Please design the plate that closes the cable room of a robot's base from below. The base stands on a flat floor, and nothing may touch that floor except the base's own sole.

Take the sole as datum. The opening is 280 mm across. Round it is a recess 312 mm in diameter and 6 mm deep, with six M5 threads, 9 mm deep, on a 296 mm circle. A flat rubber gasket, 0.8 mm thick when squeezed, lies on the recess's floor.

The plate carries no load but the gasket's pressure. It must keep out dust and splashed coolant that runs under the base, and it comes off when the base is lifted to service the cables. We need 400 a year.

The recess sets the thickness. Of its 6 mm, the gasket takes 0.8 and the low button head of an M5 screw takes 2.75. A 2 mm plate leaves 0.45 mm above the floor; a 3 mm plate would put the heads 0.55 mm below the sole.

The screws stand 148 mm apart, and the plate must press the gasket between them. At 2 mm, steel is about three times as stiff as aluminium, so I use DC01 sheet. Over this span solid rubber still bows it too far. About 0.5 N per mm of rim lifts the plate 0.2 mm midway between the screws, which is the whole squeeze of a 1 mm gasket; rubber of 3 N/mm², 15 mm wide and squeezed by a fifth, pushes back with 9 N per mm. On solid rubber, the plate wouldn't seal between the screws. So I ask the gasket's designer for soft closed-cell NBR sponge, 1.5 mm thick, of at most 60 kPa at a quarter's squeeze, which the screws draw down to the same 0.8 mm. At a quarter's squeeze, 15 mm of it pushes back with 0.9 N per mm, which lifts the plate nearly 0.4 mm midway. Of the 0.7 mm of squeeze at the screws, about 0.3 mm then remains midway, and the seal there is still to be tested. It is zinc-plated, since coolant can lie under the base.

The disc is 310 mm across, which leaves 1 mm all round in the recess. Six 5.5 mm holes on the 296 mm circle match the threads. A laser cuts the outline and the holes in one go, with no tool to pay for and no bends.

CAD program (build123d, mm):

```python
"""Hatch. Closes the base from below. z = 0 is the face on the gasket, 5.2 mm above the sole; +Z points down to the floor."""

import math
from build123d import *

CLEAR = {2.5: 2.9, 3: 3.4, 4: 4.5, 5: 5.5, 6: 6.6, 8: 9, 10: 11, 12: 13.5, 16: 17.5}
UP = (Align.CENTER, Align.CENTER, Align.MIN)


def ring(d, count, start=0.0):
    """Points of a bolt circle."""
    return [polar(d / 2, start + 360 * k / count) for k in range(count)]


def polar(r, angle):
    return r * math.cos(math.radians(angle)), r * math.sin(math.radians(angle))


HATCH_D = 312
HATCH_HOLES = ring(296, 6, 30)
HATCH_T = 2  # too thin to press solid rubber between the screws, so the gasket must be soft sponge

with BuildPart() as hatch:
    Cylinder(HATCH_D / 2 - 1, HATCH_T, align=UP)
    with Locations(*HATCH_HOLES):
        Hole(CLEAR[5] / 2)

result = hatch.part
```
